We need 300 a year of the sliding member that directs 750 L/min in a four-way valve. Measure everything from mid-length, alike both ways.

It runs in a ground 57 mm iron bore. The pump gallery reaches out to 15 mm, the work port lies between edges at 39.5 and 73.5 mm, and the tank gallery lies from 91 to 121 mm. At centre, cover each work-port edge by 5 mm; on shifting, open it gradually.

A loose washer, 47 mm bore with 0.5 mm chamfers, stops on the housing 158 mm out and must hold the spool at centre without play. A spring of 51 mm inside diameter surrounds the end beyond it. The stop is a flat floor 229 mm out, reached after 18 mm of travel.

Pilot pressure of 210 bar on one end drives it onto that stop with 53.5 kN. The oil carries 35 micron dirt. It must slide freely yet leak little.

Dirt and a close sliding fit call for a hard, ground surface: 16MnCr5, turned from bar, case hardened and ground to 56.98 mm, 0.02 mm under the bore.

Each inner land is 50 mm long: the 34 mm port, 5 mm of cover a side, and a 3 mm taper at 10° a side for gradual opening. The outer lands run from 121 to 158 mm. Their shoulders are level with the washer stops, so there is no nominal play, and 17 mm still seals at either end of travel.

The 32 mm waists leave 1,750 mm² for oil, 7.2 m/s. The ring that lands, 35 to 44 mm across, bears 53,500 / 558 = 96 MPa.

The 46 mm stubs pass through the washers with 0.5 mm a side and clear the springs by 2.5 mm. They end at 211 mm, 18 mm short of the floor. A hollow in each end has a 60° mouth, which is the centre for grinding. Grooves 0.5 mm wide even out the pressure round the lands.

CAD program (CadQuery, mm):

```python
"""Spool."""

import math
import cadquery as cq

BODY_L = 354
END_X = BODY_L / 2
PORT_PITCH = 113
WORK_X = PORT_PITCH / 2
GALLERY_W = 30
TANK_X = 106
BORE_D, CLEARANCE, STROKE, OVERLAP = 57, 0.02, 18, 5  # each spool is ground to suit its bore
THROTTLE_L, THROTTLE_ANGLE = 3, 10  # tapers beyond the overlap, which open and shut each path gently
LEAD_L, LEAD_ANGLE = 2, 30  # lead-in on the bore's mouths and the outer lands
METER_W = 34
SEAT_DEPTH = 19
CHAMBER_DEPTH = 52
SEAT_X, FLOOR_X = END_X - SEAT_DEPTH, END_X + CHAMBER_DEPTH
SPOOL_D, SPOOL_END = BORE_D - CLEARANCE, FLOOR_X - STROKE
LAND_W = METER_W + 2 * (OVERLAP + THROTTLE_L)
LANDS = [(WORK_X - LAND_W / 2, WORK_X + LAND_W / 2), (TANK_X + GALLERY_W / 2, SEAT_X)]
WAIST_D, WAIST_R, STUB_D, STUB_R, STUB_CHAMFER = 32, 4, 46, 0.8, 1
HOLLOW_D, HOLLOW_DEPTH, CENTRE_D = 32, 20, 35  # the hollow's mouth is the 60 degree centre for grinding
GROOVE_W, GROOVE_DEPTH, GROOVE_ROWS = 0.5, 0.5, [(6.5, 7), (5, 6)]  # pitch and count on an inner and an outer land; one in each overlap


def rise(length, angle):
    """How far a taper rises over its length."""
    return length * math.tan(math.radians(angle))


def grooves():
    """Where the balancing grooves lie on one half of the spool."""
    return [sum(land) / 2 + pitch * (k - (count - 1) / 2) for land, (pitch, count) in zip(LANDS, GROOVE_ROWS) for k in range(count)]


def ring(diameter, *heights):
    """Picks the round edges of a diameter at the given heights."""
    return lambda e: (
        e.geomType() == "CIRCLE"
        and abs(e.radius() - diameter / 2) < 0.01
        and any(abs(e.Center().z - z) < 0.01 for z in heights)
    )


(a, b), (c, d), r = *LANDS, SPOOL_D / 2
throttle, lead = r - rise(THROTTLE_L, THROTTLE_ANGLE), r - rise(LEAD_L, LEAD_ANGLE)
centre_depth = (CENTRE_D - HOLLOW_D) / 2 / math.tan(math.radians(30))
hollow_floor = SPOOL_END - HOLLOW_DEPTH

profile = [
    (0, 0),
    (WAIST_D / 2, 0),
    # inner land
    (WAIST_D / 2, a),
    (throttle, a),
    (r, a + THROTTLE_L),
    (r, b - THROTTLE_L),
    (throttle, b),
    (WAIST_D / 2, b),
    # outer land
    (WAIST_D / 2, c),
    (r, c),
    (r, d - LEAD_L),
    (lead, d),
    # stub
    (STUB_D / 2, d),
    (STUB_D / 2, SPOOL_END - STUB_CHAMFER),
    (STUB_D / 2 - STUB_CHAMFER, SPOOL_END),
    # centre and hollow
    (CENTRE_D / 2, SPOOL_END),
    (HOLLOW_D / 2, SPOOL_END - centre_depth),
    (HOLLOW_D / 2, hollow_floor),
    (0, hollow_floor),
]

half = (
    cq.Workplane("XZ")
    .polyline(profile)
    .close()
    .revolve(360, (0, 0, 0), (0, 1, 0))
)
half = half.edges().filter(ring(WAIST_D, a, b, c)).fillet(WAIST_R)
half = half.edges().filter(ring(STUB_D, SEAT_X)).fillet(STUB_R)
half = half.edges().filter(ring(HOLLOW_D, hollow_floor)).fillet(STUB_R)

groove_rings = (
    cq.Workplane("XZ")
    .pushPoints([(SPOOL_D / 2, z) for z in grooves()])
    .rect(2 * GROOVE_DEPTH, GROOVE_W)
    .revolve(360, (0, 0, 0), (0, 1, 0), combine=False)
)

spool = half.cut(groove_rings).mirror("XY", union=True)

result = spool
```
